Close the hatch through which an aircraft's distribution board is wired, and keep rain and spray out of it. Measured from the frame's centre (x aft, mm), the opening runs from x = 68 to 146 and y = -88 to 88; M3 nuts stand in the deck at (74 and 140, ±95), and a 1.5 mm rubber seal round the opening is to be squeezed by 0.3 mm. A cover's wall ends at x = 63, bolt heads 9.5 mm across stand at (156.5, ±95.5), and a fuel tank's floor lies 5 mm above the deck, over the whole lid and its screws; the lid carries no other load, and 150 are made a year.

Height decides this part. The squeezed seal takes 1.2 mm of the 5 mm under the fuel tank and an M3 button head 1.65 mm. A 1.5 mm sheet makes 4.35 mm in all and leaves 0.65 mm free.

I laser-cut it flat from 5052-H32, which resists corrosion well, and anodise it. A folded rim would stiffen it, but there is no height for one.

The lid is 86 × 202 mm. It overlaps the opening by 4 mm fore and aft and by 13 mm at the ends, where the four 3.4 mm screw holes are. It stays 1 mm behind the cover's wall and 1.7 mm short of the bolt heads. The corners have a 5 mm radius. The long edges have no screws, so the seal's squeeze is weakest at their middle, and there the lid misses the whole 0.3 mm. Even soft rubber (2 MPa), squeezed by a fifth, pushes back with 0.4 MPa, which is 1.6 N/mm on a 4 mm edge; between screws 190 mm apart, 0.015 N/mm already bows the sheet up by 0.3 mm. The ends miss part of the squeeze too: their 13 mm of rubber pushes back with 5.2 N/mm, and between screws 66 mm apart 2.4 N/mm bows the sheet by 0.3 mm, even if half the lid's length resists. I therefore bed the lid on a 3 mm bead of low-adhesion polysulphide sealant between seal and lid, all round the opening and inside the screws, as on aircraft access doors: it doesn't bring the squeeze back, but fills the joint without it, withstands petrol and lets the lid come off again. The lid is screwed down and its edges are pressed flat while the bead is soft. On unsqueezed rubber the sheet's top then stands 3 mm above the deck, which leaves 2 mm under the fuel tank for the film of sealant and the bow. Whenever the lid has been off, it needs a fresh bead. A hose test should check that the cured joint keeps water out.

The part in CadQuery (millimetres):

```python
"""Hatch lid, bedded on a bead of sealant."""

import cadquery as cq

CLEAR = {3: 3.4, 4: 4.5, 5: 5.5, 6: 6.6}  # ISO 273 clearance holes
LID_X, LID_Y, LID_T, LID_AT = (64, 150), 101, 1.5, [(x, y) for x in (74, 140) for y in (-95, 95)]

result = (
    cq.Workplane("XY")
    .center((LID_X[0] + LID_X[1]) / 2, 0)
    .rect(LID_X[1] - LID_X[0], 2 * LID_Y)
    .extrude(LID_T)
    .edges("|Z")
    .fillet(5)
    .cut(cq.Workplane("XY").pushPoints(LID_AT).circle(CLEAR[3] / 2).extrude(LID_T))
)
```
